Datum: face toward the stator, z = 0. Angles run anticlockwise seen from the shaft end; teeth stand every 30° from 0°.

- Carries the links between twelve coils of a 400 V motor, phases kept apart, up to 155 °C.
- Wires, 0.9 mm over their sleeves, rise from the coils between radius 28 and 39.
- U links: 8–38°, 22–188°, 172–202°.
- W links: 52–82°, 98–232°, 248–278°.
- V links: 128–158°, 142–308°, 292–322°.
- Supply leads, 1.6 mm thick, start at 352°, 68° and 112° and leave rearward near 60°. Star ends at 218°, 262° and 338° meet at 300°.
- Two sensor leads, 1.3 mm each, pass at 77°, radius 30.5.
- It rests on insulator flanges, radius 38.8 to 40.3, notched 1.6 mm wide and 2.5 mm deep at each tooth.
- Housing bore 86 mm; a 49.5 mm plate must pass inside, up to 0.6 mm off centre.
- Depth available: 8 mm. 6,000 a year.

Twenty-four wire ends crossing behind a winding are easy to chafe or misplace, so each phase gets its own groove in a moulded ring. Glass-filled PPS stands the heat, and one moulding gives all grooves and slots at once.

The phase grooves lie at radii 38, 35 and 32 mm, with an inner one at 29 mm for supply and star ends. Each is 2 mm deep and 2 mm wide, because two links of a phase overlap in places and two 0.9 mm wires need 1.8 mm. Walls of about 1 mm separate the phases, and the floor is 1.5 mm thick.

Each wire end has a slot of 4.6 × 1.8 mm, longer on the side toward which the wire bends. A window lets the sensor leads through.

Three lugs, 1.4 mm wide and 120° apart, enter the flange notches and set centre and angle. The rim ends at radius 41.2, clear of the housing by 1.8 mm. The inner edge at 27 mm clears the passing plate.

The part in CadQuery (millimetres):

```python
"""Link ring. It lies on the rear insulators with its face z = 0, and carries the links between the coils, a wall between each two phases."""

import math
import cadquery as cq

WINDOW_ANGLE = 60
TEETH = 12
PHASES = [(0, 1, 6, 7), (2, 3, 8, 9), (4, 5, 10, 11)]  # the coils of U, W and V, in series, counted anticlockwise as seen from the shaft end
SENSE = [1, -1, -1, 1] * (TEETH // 4)  # all coils are wound alike; those marked -1 are connected backward, as ten poles on twelve teeth need
ENTER, LEAVE, TAP_ANGLE = -1, 1, 8  # a coil's two ends, and how far they stand from its middle
TRACK_W, TRACK_DEEP, TRACK_WALL, RING_FLOOR = 2, 2, 1, 1.5
STAR_R, RING_RIM_R = 29, 41.2
PHASE_R = [STAR_R + (3 - n) * (TRACK_W + TRACK_WALL) for n in range(3)]
RING_H = RING_FLOOR + TRACK_DEEP
RING_SLOT, RING_LUG = (4.6, 1.8), (2.4, 1.4, 2)  # slot: long, wide; lug: long, wide, high
SENSOR_WINDOW, SENSOR_WINDOW_ANGLE = (4.8, 4.6), 77
STAR_ANGLE = 300


def revolved(points):
    """A profile of (radius, z) points, revolved about z."""
    return cq.Workplane("XZ").polyline(points).close().revolve(360, (0, 0, 0), (0, 1, 0))


def tap_angle(k, end):
    """Where the current enters or leaves coil k."""
    return 360 / TEETH * k + end * SENSE[k] * TAP_ANGLE


def links(coils):
    """(from, to) in degrees for the three links of one phase."""
    return [(tap_angle(k, LEAVE), tap_angle(m, ENTER)) for k, m in zip(coils, coils[1:])]


def ring_slots():
    """(radius, degrees) of the slot that each of the 24 coil ends comes through; it reaches out the way that the wire bends."""
    ends = [(radius, at, to) for radius, coils in zip(PHASE_R, PHASES) for link in links(coils) for at, to in (link, link[::-1])]
    ends += [(STAR_R, tap_angle(coils[0], ENTER), WINDOW_ANGLE) for coils in PHASES] + [(STAR_R, tap_angle(coils[-1], LEAVE), STAR_ANGLE) for coils in PHASES]
    return [(radius, at + math.degrees(math.copysign(RING_SLOT[0] / 2 - 1, to - at) / radius)) for radius, at, to in ends]


inner, outer, lean = STAR_R - TRACK_W / 2 - TRACK_WALL, PHASE_R[0] + TRACK_W / 2 + TRACK_WALL, 0.05
carrier = revolved([(inner, 0), (RING_RIM_R, 0), (RING_RIM_R - lean, -RING_FLOOR), (outer, -RING_FLOOR), (outer - lean, -RING_H), (inner + lean, -RING_H)])

mouth = TRACK_W / 2 + lean
bed = mouth - TRACK_DEEP / math.tan(math.radians(88.5))
for radius in (*PHASE_R, STAR_R):
    carrier = carrier.cut(revolved([(radius - mouth, -RING_H), (radius + mouth, -RING_H), (radius + bed, -RING_FLOOR), (radius - bed, -RING_FLOOR)]))

for radius, angle in ring_slots():
    slot = cq.Workplane("XY").center(radius, 0).slot2D(*RING_SLOT, 90).extrude(-RING_FLOOR)
    carrier = carrier.cut(slot.rotate((0, 0, 0), (0, 0, 1), angle))

window = (  # for the sensor's leads
    cq.Workplane("XY")
    .center((STAR_R + PHASE_R[-1]) / 2, 0)
    .placeSketch(cq.Sketch().rect(*SENSOR_WINDOW).vertices().fillet(1.2))
    .extrude(-RING_H, taper=-1)
    .rotate((0, 0, 0), (0, 0, 1), SENSOR_WINDOW_ANGLE)
)
carrier = carrier.cut(window)

long, wide, high = RING_LUG
lugs = (  # these centre and clock it
    cq.Workplane("XY")
    .polarArray(RING_RIM_R - long / 2 - 0.2, 360 / TEETH, 360, 3)
    .rect(long, wide)
    .extrude(high, taper=5)
)

result = carrier.union(lugs)
```
